- Sits on a bolt between the front and rear clamps of a laminated transformer core. The bolts run outside the core, so without a stop they would bend the clamps inwards.
- Bolt: M8, passing right through.
- Clamps: inner faces 112 mm apart when they first touch the lined core. Tightening must bring them 0.6 mm closer, to squeeze the strips, and no further.
- Shims: 1 mm thick, 14 mm outside, at one end; chosen to suit the stack as built.
- Four of the eight lie inside insulating sleeves with a 14.2 mm bore.
- Load: the bolt's tension. Two also carry the 86 kg core across the gap between the clamps; in a lift at twice the weight, that is 840 N each, spread along the length.
- Varnished and baked with the core; 3,200 a year.

What matters here is a firm stop at the right length. The clamps should end 112 − 0.6 = 111.4 mm apart, and the shims take 1 mm, so the spacer is 110.4 mm long. Shims then correct for each stack, and every spacer can be cut to one length.

It is sawn from S235 tube, deburred and zinc plated. Steel expands with the bolt and does not creep in the heat, so the joint stays tight.

The outside diameter of 14 mm slides into the sleeves and matches the shims. A 9 mm bore passes the M8 bolt. That leaves a 2.5 mm wall and 90 mm² of steel, about 2.5 times the bolt's 36.6 mm², so the bolt's tension stresses the spacer far less than the bolt.

Under the core, the bending moment is 840 × 112 / 8 = 11,800 N·mm. With a section modulus of 223 mm³ that gives 53 MPa, even if the bolt inside carries nothing.

CAD program (CadQuery, mm):

```python
"""Clamp spacer."""

import cadquery as cq

STACK = 110
SPACER_D, SHIM_T = 14, 1
SQUEEZE = 0.6  # the last half turn of each nut squeezes the stack by this much, and seats the clamps on their spacer; CLAMP_Y is taken before it
LINER_T = 1
CLAMP_Y = STACK / 2 + LINER_T  # inner face of a clamp
SPACER_L = 2 * CLAMP_Y - SHIM_T - SQUEEZE  # shims are chosen to give the squeeze on the stack as built
CLEAR = {6: 6.6, 8: 9, 10: 11}


def make_clamp_spacer():
    """Stands between the clamps on each bolt, which would bend them in without it."""
    return (
        cq.Workplane("XY")
        .circle(SPACER_D / 2)
        .circle(CLEAR[8] / 2)
        .extrude(SPACER_L)
    )


result = make_clamp_spacer()
```
